This shaft takes a chain wheel's torque out through a hull wall to a track sprocket. Positions are in mm from the vehicle's centreline, outward:

- 170 to 200: chain wheel, 30 mm bore, keyway for an 8 × 7 key. The chain pulls at 180.
- 200 to 216 and 250 to 266: 6206 bearings, 30 mm bore, with a loose spacer between them. All are fitted from the inner end.
- 269 to 276: lip seal for a 40 mm shaft, pushed on from outside.
- 283.65 to 352.35: sprocket hubs, 30 mm bore, keyway for an 8 × 7 key. The track pulls at 318.

A washer and an M10 screw at each end clamp the hubs. The peak torque is 120 Nm, with 1.8 kN of track pull and 2.1 kN of chain pull, in both directions. Sand and water reach the seal. Two a vehicle, 240 a year.

The track overhangs the outer bearing's middle by 60 mm: 1.8 kN × 60 mm = 108 Nm, or 41 MPa in a 30 mm shaft. At the chain wheel the keyway leaves roughly a 26 mm core, and 120 Nm gives 35 MPa of shear there. 42CrMo4 carries both easily, and can be hardened where the seal rubs.

It is turned from bar and ground. A 40 mm collar from 266 to 283.65 does three jobs: shoulder for the bearings, land for the seal and stop for the sprocket hubs. Its outer end tapers to 36.5 mm over 5 mm, so the seal's lip isn't cut.

The bearing seats are 30.01 mm, and the hub seats 29.98 mm, so that the bearings slide over the inner one. The keyways are 4 mm deep, 22 and 56 mm long. In the shorter, 8 kN bears on 14 × 4 mm: 143 MPa. Each end stops 0.5 mm inside its hub, so the washer clamps the hub and not the shaft.

The model, in OpenSCAD:

```openscad
// Drive shaft.

$fn = 96;
eps = 0.01;

SLAB = 12.7;
PITCH = 1.5;  // M10
TAP_RUN = 5;
TRACK_Y = 318;
DRUM_L = 45;
DRUM_RECESS = [82, 17];
TOOTH_T = SLAB;
SHAFT_D = 30;
KEY = [8, 7];  // DIN 6885 keys
KEY_DEPTH = 4;
SHAFT_BEARING = [30, 62, 16, 41];  // 6206
SEAL = [40, 52, 7];  // DIN 3760 seal
BEARING_Y = [200, 250];
SEAL_LEAD = [36.5, 5];  // DIN 3760 cone on the shaft: start diameter and length
DRUM_Y = TRACK_Y - TOOTH_T / 2 - DRUM_L;
COLLAR_Y = [BEARING_Y[1] + SHAFT_BEARING[2], DRUM_Y + DRUM_RECESS[1]];
HUB_END_Y = 2 * TRACK_Y - COLLAR_Y[1];
CHAIN_HUB_Y = 170;
SHAFT_Y = [CHAIN_HUB_Y + 0.5, HUB_END_Y - 0.5];
SHAFT_TAP = 24;
KEYS = [[185, 22], [TRACK_Y, 56]];  // middle and length

SEAT = SHAFT_D / 2 + 0.005;  // k5 bearing seat
LAND = SEAL[0] / 2;          // seal land
SLIP = SHAFT_D / 2 - 0.01;   // g6 hub seats

SHAFT_INNER_END = [
    [SLIP - 1, SHAFT_Y[0]],
    [SLIP, SHAFT_Y[0] + 1],
    [SLIP, BEARING_Y[0] - 1],
    [SEAT, BEARING_Y[0] - 0.5],
    [SEAT, COLLAR_Y[0]],
    [LAND - 0.6, COLLAR_Y[0]],
    [LAND, COLLAR_Y[0] + 0.6]
];
SHAFT_OUTER_END = [
    [LAND, COLLAR_Y[1] - SEAL_LEAD[1]],
    [SEAL_LEAD[0] / 2, COLLAR_Y[1]],
    [SLIP, COLLAR_Y[1]],
    [SLIP, SHAFT_Y[1] - 1],
    [SLIP - 1, SHAFT_Y[1]]
];

// Hole from z = 0 upwards, open at the bottom.
module drill(diameter, depth) {
    translate([0, 0, -eps])
        cylinder(d = diameter, h = depth + eps);
}

module tapped_hole() {
    drill(10, SHAFT_TAP);
    drill(10 - PITCH, SHAFT_TAP + TAP_RUN);
}

module slot(length, width) {
    hull()
        for (side = [-1, 1])
            translate([0, side * (length - width) / 2])
                circle(d = width);
}

difference() {
    rotate_extrude()
        polygon(concat([[0, SHAFT_Y[0]]], SHAFT_INNER_END, SHAFT_OUTER_END, [[0, SHAFT_Y[1]]]));

    translate([0, 0, SHAFT_Y[0]])
        tapped_hole();
    translate([0, 0, SHAFT_Y[1]])
        mirror([0, 0, 1])
            tapped_hole();

    for (key = KEYS)
        translate([SHAFT_D / 2 - KEY_DEPTH, 0, key[0]])
            rotate([90, 0, 90])
                linear_extrude(KEY[1])
                    slot(key[1], KEY[0]);
}
```
